On each side of a fixed board, a wooden cam of up to 79 mm radius turns slowly by hand and must not rub on the board's face. This part turns with the cam and slides on the board round a 32.2 mm bore; a drawing machine has two, so 600 are needed a year. The camshaft has 0.5 mm of end float and can rock within it. From the shaft centre, the part must pass two crossed strips, 14 mm wide and 3 mm thick, and an M5 clamp screw 8 mm to the right and 7 mm up. Thickness here lengthens the whole shaft, so keep it small. No oil may reach the paper below.

Sliding on wood without oil points to acetal, and 0.5 mm sheet keeps the shaft short. The laser cuts the outline and holes in one pass, with fume extraction.

The diameter follows from rocking. With 0.5 mm of float, a 70 mm disc lets the cam tilt by 0.5/70. The rim, 44 mm further out than the disc's edge, then moves 0.31 mm toward the board and keeps 0.19 mm of clearance. A 50 mm disc would let it move 0.5/50 x 54 = 0.54 mm, and the cam would rub.

The cross slot is 0.2 mm over the strips' size, with small nubs that centre the disc and keep it on the shaft during assembly. The clamp screw passes through a 5.3 mm hole.

The model, in OpenSCAD:

```openscad
// Thrust washer.

$fn = 96;

PLY = 3;  // the sheets are sorted by thickness, 2.9 to 3.1
FIT = 0.2;  // a slot is so much wider than its tenon
CLEARANCE_D = 5.3;
SHAFT_TENON_W = 14;

// crush nubs in the slots centre and time the cams without play
NUB_R = 1;
NUB_BITE = 0.025;
NUB_INSET = 1.5;

// acetal sheet, for a thrust washer on each side of the board and a shim
SHIM = 0.5;
THRUST_D = 70;

CLAMP_AT = [8, 7];  // off centre, so that the cams go together at one angle only

eps = 0.01;

// Takes the tenons of the two shaft strips
module cross_slot() {
    stand_off = NUB_R - NUB_BITE;
    difference() {
        union() {
            square([SHAFT_TENON_W + FIT, PLY + FIT], center = true);
            square([PLY + FIT, SHAFT_TENON_W + FIT], center = true);
        }
        // Each arm of the cross has a nub at its end and one on each side
        for (angle = [0 : 90 : 270])
            rotate(angle) {
                translate([SHAFT_TENON_W / 2 + stand_off, 0])
                    circle(NUB_R);
                for (side = [-1, 1])
                    translate([SHAFT_TENON_W / 2 - NUB_INSET, side * (PLY / 2 + stand_off)])
                        circle(NUB_R);
            }
    }
}

diameter = THRUST_D;
thickness = SHIM;

difference() {
    cylinder(h = thickness, d = diameter, $fn = 360);
    translate([0, 0, -eps])
        linear_extrude(thickness + 2 * eps) {
            cross_slot();
            translate(CLAMP_AT)
                circle(d = CLEARANCE_D);
        }
}
```
